Design the press screw of a hand-cranked tomato strainer. It carries quartered tomatoes forward, away from the crank, and squeezes them against a screen. The crank turns clockwise as seen by the user.

Distances run forward from the screw's rear face. The barrel bore is 52 mm, up to 59.5 mm. Fruit drops in through a 47 mm opening centred at 15.5 mm. The screen is a cone, 51 mm inside at 62 mm and 28 mm at 182 mm. Skins must leave at its narrow end.

A drive plug is welded into the rear: 19.7 mm across, narrowing by 1 degree a side, 51 mm long. It has four keys 2.7 mm wide reaching r = 10.85 over 24.7 mm, and a weld ring 22.7 mm across and 2 mm long. It brings 4.8 N·m, and a spring pushes the screw forward with 32 N against the screen.

Food contact, acid juice, washed by hand. 20,000 a year.

For clockwise turning to push fruit away from the user, the flight must be left-handed. It has ten turns. The pitch falls from 23 to 11 mm and the channel from 12.4 to 3.7 mm deep, so the space per turn shrinks from about 34 to 3 cm³ and the fruit is pressed ever harder.

In the barrel the crest is 49.8 mm across, 1.1 mm clear of the wall. From there it follows the screen's 5.5 degree cone. It is drawn 0.05 mm clear, which the spring closes by moving the screw half a millimetre. A 1.4 mm land wipes the holes.

Food-grade acetal is slippery and moulds well. Two tool halves and four slides close round the flight, each shaping 60 degrees of it. The flanks slope so that they release up to 33 degrees either side of the pull. A long core with 1 degree draft hollows the stem, which keeps its general wall between 2.5 and 4.1 mm. The hollow has grooves for the plug's keys and a counterbore for its weld ring. The front end is closed.

The model, in FreeCAD:

```python
"""Auger."""

import FreeCAD as App
import Part
from FreeCAD import Vector
from math import cos, pi, radians, sin, tan

BORE_R = 26
BUSH_SEAT_X = 26
MOULD_DRAFT = 0.5
CORE_DRAFT = 1
BUSH_FLANGE_T = 2
SHOULDER_T = 3
FLOAT = 4
SOCKET_D = 20
SOCKET_RIM_T = 1.5
SOCKET_PLAY = 0.3
WELD_D = 22.4
WELD_L = 2
KEYS, KEY_W, KEY_H, KEY_L = 4, 3, 1, 25
AUGER_L, NOSE_L, NOSE_R, AUGER_WALL = 178, 5, 3, 3.5
ROOT_R0, ROOT_R1, FLIGHT_R, FLIGHT_LAND, FLIGHT_GAP = 12.5, 11, BORE_R - 1.1, 1.4, 0.05
TURNS, PITCH_IN, PITCH_OUT, FLIGHT_Z, FLIGHT_ANGLE, FLANK = 10, 23, 11, 4, 135, 0.66
CONE_X = -46.5
CONE_L = 120
CONE_R0 = 25.5
CONE_R1 = 14

ORIGIN = Vector(0, 0, 0)
AXIS = Vector(0, 0, 1)


def slope(angle):
    return tan(radians(angle))


CONE_SLOPE = (CONE_R0 - CONE_R1) / CONE_L
SHAFT_X = BUSH_SEAT_X - BUSH_FLANGE_T
AUGER_X = SHAFT_X - SHOULDER_T - FLOAT - SOCKET_RIM_T


def keyed_plug(play, length, lead_in):
    """The drive socket's outside; made longer, it is the auger's hollow."""
    r = (SOCKET_D - play) / 2
    tip_r = r - length * slope(CORE_DRAFT)
    lead_z = length - lead_in * cos(radians(CORE_DRAFT))
    section = Part.makePolygon([
        ORIGIN,
        Vector(r, 0, 0),
        Vector(r - lead_z * slope(CORE_DRAFT), 0, lead_z),
        Vector(tip_r - lead_in, 0, length),
        Vector(0, 0, length),
        ORIGIN,
    ])
    plug = Part.Face(section).revolve(ORIGIN, AXIS, 360)

    # The wedge narrows along y, so it is stood upright
    key_l, half_w = KEY_L - play, (KEY_W - play) / 2
    draft = key_l * slope(MOULD_DRAFT)
    key = Part.makeWedge(
        r - KEY_H, 0, -half_w, -half_w + draft, r - KEY_H + draft,
        r + KEY_H, key_l, half_w, half_w - draft, r + KEY_H - draft,
    )
    key = key.rotated(ORIGIN, Vector(1, 0, 0), 90)
    keys = [key.rotated(ORIGIN, AXIS, (180 + 360 * i) / KEYS) for i in range(KEYS)]
    return plug.multiFuse(keys)


def crest(z):
    """The flight's radius: parallel in the barrel, then following the screen."""
    return min(FLIGHT_R, CONE_R0 - FLIGHT_GAP - (z - AUGER_X + CONE_X) * CONE_SLOPE)


def flight_section(turn):
    """The left-hand flight after so many turns; its flanks slope with its climb, so that the mould lets go."""
    pitch = PITCH_IN + (PITCH_OUT - PITCH_IN) * turn / TURNS
    z, land = FLIGHT_Z + turn * (PITCH_IN + pitch) / 2, FLIGHT_LAND / 2
    root = ROOT_R0 + (ROOT_R1 - ROOT_R0) * z / AUGER_L
    foot = land + (crest(z) - root + 1) * FLANK * pitch / (2 * pi * root)
    corners = [
        Vector(root - 1, 0, z - foot),
        Vector(crest(z - land), 0, z - land),
        Vector(crest(z + land), 0, z + land),
        Vector(root - 1, 0, z + foot),
    ]
    section = Part.makePolygon(corners + corners[:1])
    return section.rotated(ORIGIN, AXIS, FLIGHT_ANGLE - 360 * turn)


def round_corner(before, corner, after, radius):
    """Start, middle and end of the arc that rounds a corner."""
    a = (before - corner).normalize()
    b = (after - corner).normalize()
    half = a.getAngle(b) / 2
    setback = radius / tan(half)
    middle = (a + b).normalize() * (radius / sin(half) - radius)
    return corner + a * setback, corner + middle, corner + b * setback


def auger_outside():
    foot = Vector(ROOT_R0, 0, 0)
    shoulder = Vector(ROOT_R1, 0, AUGER_L)
    nose = Vector(NOSE_R, 0, AUGER_L + NOSE_L)
    top = Vector(0, 0, AUGER_L + NOSE_L)
    arc1 = round_corner(foot, shoulder, nose, 2)
    arc2 = round_corner(shoulder, nose, top, 2)
    stem = Part.Wire([
        Part.LineSegment(ORIGIN, foot).toShape(),
        Part.LineSegment(foot, arc1[0]).toShape(),
        Part.Arc(*arc1).toShape(),
        Part.LineSegment(arc1[2], arc2[0]).toShape(),
        Part.Arc(*arc2).toShape(),
        Part.LineSegment(arc2[2], top).toShape(),
        Part.LineSegment(top, ORIGIN).toShape(),
    ])
    auger = Part.Face(stem).revolve(ORIGIN, AXIS, 360)
    for turn in range(TURNS):
        sections = [flight_section(turn + k / 16) for k in range(17)]
        flight = Part.makeLoft(sections, True, False, False, 8)
        auger = auger.fuse(flight)
    return auger


def auger_hollow():
    weld = Part.makeCylinder(WELD_D / 2, WELD_L + SOCKET_PLAY)
    return keyed_plug(0, AUGER_L + NOSE_L - AUGER_WALL, NOSE_R).fuse(weld)


result = auger_outside().cut(auger_hollow())
Part.show(result)
```
